A drone's motor controller has twelve power transistors on each face, cooled by one sink a face. Both sinks are the same; 2,000 a year. Positions are from the centre of the hole pattern, in mm.

- Eight transistors, 6 x 5, stand at x = ±15.2, y = ±2.9 and ±8.7. Four more, turned by 90 degrees, stand at (±9.3, ±15.25). An adhesive pad joins them to the sink.
- Rubber grommets, 6.4 across, stand at (±15.25, ±15.25).
- A socket fills x = ±5.5 from y = 15.6 outward. Leads lie opposite it at (±2.5, -16.5). Motor wires begin at x = ±19.1.
- From the pad to a metal plate there are 4 mm. The board floats, and the sink must not touch the plate.
- Heat per sink: 2 W in loaded hover, 5.5 W at the motors' continuous current, 16 W for about five seconds. Propellers stir the air.

The steady heat matters more than the short bursts, but these count too, so the sink needs metal as well as surface. It is cut from a finned 6063 extrusion, and the outline is then milled.

It is 3 mm high, which leaves 1 mm for the board's float. The base is 1.2 mm thick and carries eleven fins, 1 mm thick with gaps of 2.5 mm. The finished piece weighs about 4.7 g and stores 4.2 J a degree. A burst of 16 W for five seconds therefore warms it by about 19 degrees, even without air. The steady heat leaves through about 23 cm² of open surface. If the stirred air takes 40 W/m²K, 5.5 W holds the sink about 60 degrees above the air. A burst then adds 10.5 W for five seconds, which warms it by about 12 degrees more, to about 72. The air's figure is an estimate, and the plate hinders the air at the lower sink, so that sink's temperature must be measured at 5.5 W.

The middle is 36 x 23 mm and covers the eight side transistors but for 0.2 mm at their outer edges. Four ears, 5.2 mm wide, reach out to y = ±18.5 over the end transistors. They pass 0.35 mm from the grommets and 1 mm from the socket, and the space between them leaves room for the leads.

CAD program (CadQuery, mm):

```python
"""Heat sink."""

import cadquery as cq

ROUTED_R = 1.5
SINK = (36, 37, 3)
SINK_BASE = 1.2
SINK_FINS = 11
SINK_FIN = 1
SINK_WAIST, SINK_EAR = 23, (6.5, 11.7)  # its ears reach the end transistors, between the grommets and the socket

width, length, height = SINK
inner, outer = SINK_EAR
pitch = (width - SINK_FIN) / (SINK_FINS - 1)
ear_x = (inner + outer) / 2

# waist and ears, with the inside corners rounded
sink = (
    cq.Workplane("XY")
    .box(width, SINK_WAIST, height, centered=(True, True, False))
    .pushPoints([(-ear_x, 0), (ear_x, 0)])
    .rect(outer - inner, length)
    .extrude(height)
    .edges("|Z")
    .filter(lambda e: abs(e.Center().x) < outer + 1 and abs(e.Center().y) < SINK_WAIST / 2 + 1)
    .fillet(ROUTED_R + 0.1)
)

# gaps between the fins
gaps = (
    cq.Workplane("XY", origin=(0, 0, SINK_BASE))
    .rarray(pitch, 1, SINK_FINS - 1, 1)
    .rect(pitch - SINK_FIN, length)
    .extrude(height - SINK_BASE)
)

result = sink.cut(gaps)
```
